The electronics of a desktop engraver sit on an upright plate behind the frame and need a cover. Measure from the plate's rear face, from the bench, and sideways from the box's middle, right positive as seen from the machine's front. Four M3 threaded posts, 28 mm long, stand at ±50 mm, 20 and 50 mm up. The 90 x 68 mm board is centred 41 mm up, with parts reaching 20 mm from the plate. Its power and USB sockets look upward at -26 and -10 mm, 14.1 mm from the plate; they need openings of 10 x 12 and 13 x 12 mm. A snap-in switch, 19 x 12.7 mm, goes on top at -42.5 mm, 18.5 mm from the plate. A 6.5 mm harness with wider plugs leaves on the left, 35 mm up and 16 mm out, in a grip for a 10 mm hole. A rubber pad, 17 mm long and 7 mm high, sits on the plate's lower edge at +38 mm and stands out 1 mm behind it. The board must be cooled by room air. 20,000 a year.

The cover carries only the switch and the cord grip, so 1 mm 5052 is enough. It is stamped flat and bent into a tray, 110 x 76 mm and 29 mm deep. Its back rests on the four posts, and the screw holes there are drilled after bending so that they match them.

The flanges have reliefs at the bends and close the corners above with a 0.3 mm seam. The top flange has the two socket openings and a 19.2 x 12.9 mm window for the switch.

The harness's plugs can't pass a 10 mm hole. So a 7 mm wide way runs from that hole to the flange's edge: the harness is laid in, and the grip then closes round it. A 19 mm notch in the bottom flange clears the pad.

Nine upright slots in the back and eleven in the right end let air through. All cuts except the screw holes are punched in the flat blank.

The model, in FreeCAD:

```python
"""Box cover. A tray: its back on z = 0, four flanges bent up.

The plate's rear face is at z = 29. x = 0 is the box's middle; y points up in the machine, and y = 0 is 40 above the bench.
The places among the constants count from the middle of the machine's frame and from the bench:
there the box's middle is at BOX_X and the plate's rear face at BOX_Y.
"""

import FreeCAD as App
import Part
from FreeCAD import Vector
import math

FRAME_W, RAIL_L, FRAME_H = 520, 576, 78
PLATE_T = 3
M3_HOLE = 3.4
PAD_L = 17
PAD_WALL = 1
FOOT_HOLE = (16, 11)
BOX_X, BOX_W, BOX_DEPTH, BOX_BOTTOM, BOX_T = -164, 110, 29, 2, 1
BOX_H, BOX_Z, BOX_Y = FRAME_H - BOX_BOTTOM, (FRAME_H + BOX_BOTTOM) / 2, RAIL_L / 2 + PLATE_T
BOX_RELIEF, BOX_SEAM = 3.5, 0.3
BOX_POSTS = [(BOX_X + side * 50, z) for side in (-1, 1) for z in (20, 50)]
BOX_PADS = (-FRAME_W / 2 + FOOT_HOLE[0], -126)
BOARD_T = 1.6
STANDOFF_L = 10
MAIN_Y = RAIL_L / 2 + STANDOFF_L
JACK_X, JACK_WINDOW = -190, (10, 12)  # 5.5 x 2.1 barrel socket
USB_X, USB_WINDOW = -174, (13, 12)  # USB-B socket
SOCKET_Y = MAIN_Y + BOARD_T + 5.5
SWITCH_AT, SWITCH_WINDOW = (-206.5, 309.5), (19.2, 12.9)  # in the top, beside the sockets, in sight from the front
TOP_WINDOWS = [((JACK_X, SOCKET_Y), JACK_WINDOW), ((USB_X, SOCKET_Y), USB_WINDOW), (SWITCH_AT, SWITCH_WINDOW)]
VENT, VENT_PITCH, VENT_COUNT, VENT_Z = (3, 24), 7, 9, 28
END_VENT, END_VENT_Y, END_VENT_ZS = (12, 2), 302, range(18, 69, 5)
GROMMET_Y = 307
GROMMET_Z = 35
GROMMET_D = 10
HARNESS_WAY = 7  # the harness is laid in from the flange's edge, as its plugs are wider than the hole
PAD_NOTCH = (PAD_L + 2, PAD_WALL + 0.6)
X, Y, Z = Vector(1, 0, 0), Vector(0, 1, 0), Vector(0, 0, 1)


def block(width, length, floor, radius):
    """A block from floor up to the flanges' edge, its two lower edges along y rounded."""
    box = Part.makeBox(width, length, BOX_DEPTH - floor, Vector(-width / 2, -length / 2, floor))
    edges = [e for e in box.Edges
             if e.CenterOfMass.z < floor + 0.01 and abs(e.CenterOfMass.x) > width / 2 - 0.01]
    return box.makeFillet(radius, edges)


def channel(width, length):
    """The back with two flanges bent up, along y."""
    return block(width, length, 0, bend).cut(block(width - 2 * BOX_T, length, BOX_T, bend - BOX_T))


def slot(centre, across, along, width, length):
    """A round-ended slot's cutter, one sheet thick."""
    r = width / 2
    side, end, tip = across * r, along * (length / 2 - r), along * (length / 2)
    a, b, c, d = centre + side + end, centre - side + end, centre - side - end, centre + side - end
    wire = Part.Wire([
        Part.Arc(a, centre + tip, b).toShape(),
        Part.LineSegment(b, c).toShape(),
        Part.Arc(c, centre - tip, d).toShape(),
        Part.LineSegment(d, a).toShape(),
    ])
    return Part.Face(wire).extrude(across.cross(along) * BOX_T)


def on_cover(x, z):
    """A place on the cover's back, seen from inside."""
    return x - BOX_X, z - BOX_Z


bend = 2 * BOX_T  # outside radius
sheets = [
    channel(BOX_W, BOX_H - 2 * bend),
    channel(BOX_H, BOX_W - 2 * bend).rotated(Vector(0, 0, 0), Z, 90),
]

# above their reliefs the flanges widen and close the corners
flange_h = BOX_DEPTH - BOX_RELIEF
end_l = BOX_H - 2 * (BOX_T + BOX_SEAM)
for y in (-BOX_H / 2, BOX_H / 2 - BOX_T):
    sheets.append(Part.makeBox(BOX_W, BOX_T, flange_h, Vector(-BOX_W / 2, y, BOX_RELIEF)))
for x in (-BOX_W / 2, BOX_W / 2 - BOX_T):
    sheets.append(Part.makeBox(BOX_T, end_l, flange_h, Vector(x, -end_l / 2, BOX_RELIEF)))
part = sheets[0].multiFuse(sheets[1:]).removeSplitter()

cuts = []
for post in BOX_POSTS:
    x, y = on_cover(*post)
    cuts.append(Part.makeCylinder(M3_HOLE / 2, BOX_T, Vector(x, y, 0)))

vent_x, vent_y = on_cover(BOX_X, VENT_Z)
for i in range(VENT_COUNT):
    x = vent_x + (i - (VENT_COUNT - 1) / 2) * VENT_PITCH
    cuts.append(slot(Vector(x, vent_y, 0), X, Y, VENT[0], VENT[1]))

for (x, y), (width, height) in TOP_WINDOWS:
    corner = Vector(x - BOX_X - width / 2, BOX_H / 2 - BOX_T, BOX_Y + BOX_DEPTH - y - height / 2)
    window = Part.makeBox(width, BOX_T, height, corner)
    cuts.append(window.makeFillet(0.5, [e for e in window.Edges if e.BoundBox.YLength > BOX_T / 2]))

for z in END_VENT_ZS:
    centre = Vector(BOX_W / 2 - BOX_T, z - BOX_Z, BOX_Y + BOX_DEPTH - END_VENT_Y)
    cuts.append(slot(centre, Y, Z, END_VENT[1], END_VENT[0]))

# the grommet's hole, open to the flange's edge
grommet = Vector(-BOX_W / 2, GROMMET_Z - BOX_Z, BOX_Y + BOX_DEPTH - GROMMET_Y)
half = HARNESS_WAY / 2
rise = math.sqrt((GROMMET_D / 2) ** 2 - half ** 2)
left, right = grommet + Vector(0, -half, rise), grommet + Vector(0, half, rise)
outline = Part.Wire([
    Part.Arc(left, grommet - Z * (GROMMET_D / 2), right).toShape(),
    Part.LineSegment(right, grommet + Vector(0, half, BOX_DEPTH)).toShape(),
    Part.LineSegment(grommet + Vector(0, half, BOX_DEPTH), grommet + Vector(0, -half, BOX_DEPTH)).toShape(),
    Part.LineSegment(grommet + Vector(0, -half, BOX_DEPTH), left).toShape(),
])
cuts.append(Part.Face(outline).extrude(X * BOX_T))

cuts.append(Part.makeBox(PAD_NOTCH[0], BOX_T, PAD_NOTCH[1],
                         Vector(BOX_PADS[1] - BOX_X - PAD_NOTCH[0] / 2, -BOX_H / 2, BOX_DEPTH - PAD_NOTCH[1])))

result = part.cut(cuts).removeSplitter()
Part.show(result)
```
